A control cabinet stands on a welded frame with four legs, one at each corner. Design the leg; with 20 cabinets a year that makes 80.

Heights are from the leg's lower end. A 50 mm square steel plug with an M16 levelling foot closes that end. The cabinet's floor lies at 750 mm. Rails of 50 mm square tube join the leg from two sides with their centres at 725 mm, flush under the cabinet, and from one side at 130 mm.

Cabinet and stand weigh about 300 kg by estimate. The cabinet sits off centre, so 68% of this rests on one pair of legs. On an uneven floor a single leg may carry that whole share: 0.68 x 300 x 9.81 = 2.0 kN. The floor is in a foundry, with dust and the odd splash.

Square tube suits a part that has rails welded to two adjoining sides: each rail's end meets a flat face and needs only a straight cut. I use 50 x 50 mm, the same as the rails and the plug, so all faces finish flush.

The length is 750 mm, from the plug to the cabinet's floor. Both ends are cut square. Small errors in height are taken up by the levelling foot, so the saw's accuracy is enough and nothing is machined.

Strength doesn't decide the size. With a 4 mm wall the section is about 695 mm², and 2.0 kN presses it with 2.9 N/mm².

The leg has no holes, so all four are the same and can stand at any corner. S235 tube is cheap and welds well. The leg is sawn to length, welded into the stand and powder-coated with it.

The model, in build123d:

```python
"""Stand leg."""

from functools import cache
from types import SimpleNamespace as Sizes
from build123d import *

RIGHT = (1, 0, 0)
FRONT = (0, -1, 0)
UP = (0, 0, 1)


def both(value):
    return (-value, value)


def facing(point, way):
    """A place whose z points along way; its y points up where it can."""
    across = Vector(UP).cross(Vector(way))
    return Plane(point, x_dir=across if across.length > 0.01 else RIGHT, z_dir=way).location


def box_tube(width, height, wall, length):
    """Rectangular hollow section along z."""
    with BuildSketch() as section:
        RectangleRounded(width, height, 2 * wall)
        RectangleRounded(width - 2 * wall, height - 2 * wall, wall, mode=Mode.SUBTRACT)
    extrude(section.sketch, length)


CABINET = Sizes(name="cabinet", width=996, height=1010, depth=510, swing=105, latches=both(350), frame=facing((-1051, 2480, 1385), FRONT))
STAND_TUBE = 50
STAND_FOOT = 130
STAND_TOP = CABINET.frame.position.Z - CABINET.height / 2


@cache
def make_stand_leg():
    with BuildPart() as piece:
        box_tube(STAND_TUBE, STAND_TUBE, 4, STAND_TOP - STAND_FOOT)
    return piece.part


result = make_stand_leg()
```
